Two parallel plates form the forearm of a packing arm. Only one is driven, and this piece makes the other follow.

Requirements:
- Hold the plates' inner faces 188 mm apart and square to its axis.
- Each plate has a central 10 mm dowel hole and four 6.6 mm holes on a 26 mm circle, at 45° to the forearm's length. The dowels are 30 mm long, with 14 mm inside this piece.
- A 10 mm vacuum hose runs along the forearm and crosses this piece 14 mm to the left of its middle, in a bush for a 14 mm hole.
- Carry up to 2.1 kN across its axis, from one plate to the other, reversing with every cycle.
- 40 a year.

A solid round bar does everything here: it spaces, lines up and carries. I take 42 mm bright C45 and face it to 188 mm in the lathe, which makes the ends square. The outside diameter stays as bought.

With both ends held, 2.1 kN x 94 mm = 197 N m at each plate, and 197,000 / 6,780 mm³ = 29 N/mm² with the end holes taken off. The 42 mm diameter also leaves metal outside the screw circle.

Each end has a reamed 10 mm hole for the dowel, 16 mm deep, so the pin never bottoms. The dowel takes the shear and the four M6 screws clamp; their threads are 14 mm deep.

The hose passes through a 14 mm cross hole. It lies near mid-length, where bending is small, and well clear of the threads.

CAD program (build123d, mm):

```python
"""Forearm tie."""

from math import cos, radians, sin, tan
from build123d import *

X, Y, Z = Vector(1, 0, 0), Vector(0, 1, 0), Vector(0, 0, 1)
CUT = Mode.SUBTRACT
SIDES = (-1, 1)


def polar(r, angle, about=(0, 0)):
    return about[0] + r * cos(radians(angle)), about[1] + r * sin(radians(angle))


PITCH = {4: 0.7, 5: 0.8, 6: 1, 8: 1.25, 10: 1.5, 12: 1.75, 16: 2, 24: 3}
FOREARM_IN = 94
TIE_D, TIE_PCD, TIE_DOWEL_D, TIE_DOWEL_IN = 42, 26, 10, 14  # a dowel in each end of a tie lines up its plates
HOSE_AT = (-14, 0)
HOSE_HOLE = 14


def on(point, normal=Z, x_dir=None):
    """The place whose z is that normal."""
    normal = Vector(normal)
    return Plane(origin=point, z_dir=normal, x_dir=x_dir or (Y if abs(normal.X) > 0.9 else X)).location


def pegs(d, points, along, length, mode=Mode.ADD):
    with Locations(*[on(p, along) for p in points]):
        Cylinder(d / 2, length, align=(Align.CENTER, Align.CENTER, Align.MIN), mode=mode)


def holes(d, points, along, depth):
    pegs(d, points, along, depth, CUT)


def cones(d, points, along, depth):
    with Locations(*[on(p, along) for p in points]):
        Cone(d / 2, 0, depth, align=(Align.CENTER, Align.CENTER, Align.MIN), mode=CUT)


def tapped(m, points, along, depth, pitch=None):
    """Blind threads; the core hole goes three pitches deeper and ends in the drill's point."""
    pitch = pitch or PITCH[m]
    core, floor = round(m - pitch + 0.01, 1), depth + 3 * pitch
    holes(m, points, along, depth)
    holes(core, points, along, floor)
    cones(core, [Vector(p) + along * floor for p in points], along, 0.3 * core)


def reamed(d, points, along, depth):
    """Blind plain holes, which end in the drill's point."""
    holes(d, points, along, depth)
    cones(d, [Vector(p) + along * depth for p in points], along, 0.3 * d)


def circle_of(pcd, count, z=0, start=None, about=(0, 0)):
    return [(*polar(pcd / 2, (180 / count if start is None else start) + 360 * k / count, about), z) for k in range(count)]


def outline(points, plane=Plane.XY):
    """A polygon; a third number rounds that corner."""
    ends = []
    for before, here, after in zip(points[-1:] + points[:-1], points, points[1:] + points[:1]):
        p, r = Vector(*here[:2]), here[2] if len(here) > 2 else 0
        a, b = (Vector(*before[:2]) - p).normalized(), (Vector(*after[:2]) - p).normalized()
        half = radians(a.get_angle(b)) / 2
        ends.append((p + a * (r / tan(half)), p + (a + b).normalized() * (r / sin(half) - r), p + b * (r / tan(half))) if r else (p, None, p))
    with BuildSketch(plane) as sketch:
        with BuildLine():
            for (start, middle, end), following in zip(ends, ends[1:] + ends[:1]):
                if middle is not None:
                    ThreePointArc(start, middle, end)
                Line(end, following[0])
        make_face()
    return sketch.sketch


def turned(points, edge=0.5):
    """A half section (r, z), anticlockwise. Square outside corners get a lead-in; a third number sets that corner's."""
    corners = []
    for before, here, after in zip(points[-1:] + points[:-1], points, points[1:] + points[:1]):
        p, size = Vector(*here[:2]), here[2] if len(here) > 2 else edge
        a, b = (Vector(*before[:2]) - p).normalized(), (Vector(*after[:2]) - p).normalized()
        corners += [p + a * size, p + b * size] if size and p.X > 0 and b.cross(a).Z > 0.999 else [p]
    return outline([(p.X, p.Y) for p in corners], Plane.XZ)


half = FOREARM_IN

with BuildPart() as part:
    revolve(turned([(0, -half), (TIE_D / 2, -half), (TIE_D / 2, half), (0, half)]), Axis.Z)
    for s in SIDES:
        tapped(6, circle_of(TIE_PCD, 4, s * half), Z * -s, 14)
        reamed(TIE_DOWEL_D, [(0, 0, s * half)], Z * -s, TIE_DOWEL_IN + 2)
    holes(HOSE_HOLE, [(-TIE_D / 2, 0, HOSE_AT[0])], X, TIE_D)  # guides the vacuum hose

result = part.part
```
